- Closes and stiffens the top end of a crane lifter's arm, where the lifting loop is attached.
- The arm is 60 x 40 x 5 mm steel tube, cut 22 degrees off square across its 40 mm side. The cut face measures 60 x 43 mm outside, and its opening 50 x 32 mm.
- Datum: the middle of that face. The loop's two legs are welded to the tube's 43 mm sides, with their inner faces 30 mm either side of the datum.
- The loop pulls with 8.6 kN, half on each leg. The tube's sides must not dish under it.
- The welded arm later goes through a liquid bath, which must run out at this end.
- Outdoor use on building sites.
- 300 a year.

The end needs a lid that ties the tube's walls together, yet lets liquid out. A flat plate laid on the cut face does both. I laser-cut it from 3 mm S355, which welds to the tube without trouble and needs no tool.

It measures 55 x 38 mm. That laps the 50 x 32 mm opening by about 2.5 mm or more all round, so it cannot fall in. It also stops about 2.5 mm short of the tube's outer edges, which leaves a corner for a fillet weld. The same margin keeps it clear of the loop's legs, which stand 60 mm apart. The corners have a 5 mm radius, so the weld runs round without a stop.

A 12 mm hole in the middle drains the bath. It leaves 13 mm of plate on its narrow sides, so the plug still ties the walls.

The part in OpenSCAD (millimetres):

```openscad
// Head plug. Closes and stiffens the head's end, between the loop's legs.

$fn = 96;

BEAM_W = 60;
BEAM_H = 40;
BEAM_WALL = 5;
HEAD_ANGLE = 60;
HEAD_PLUG_T = 3;
HEAD_DRAIN = 12;
LOOP_SLOPE = 8;
HEAD_MITRE = 90 - HEAD_ANGLE - LOOP_SLOPE;  // the head is cut off along the loop

module rounded_rectangle(size, r) {
    offset(r = r)
        square([size.x - 2 * r, size.y - 2 * r], center = true);
}

linear_extrude(height = HEAD_PLUG_T)
    difference() {
        rounded_rectangle([round((BEAM_H - BEAM_WALL) / cos(HEAD_MITRE)), BEAM_W - BEAM_WALL], BEAM_WALL);  // leaves a corner for the weld
        circle(d = HEAD_DRAIN);
    }
```
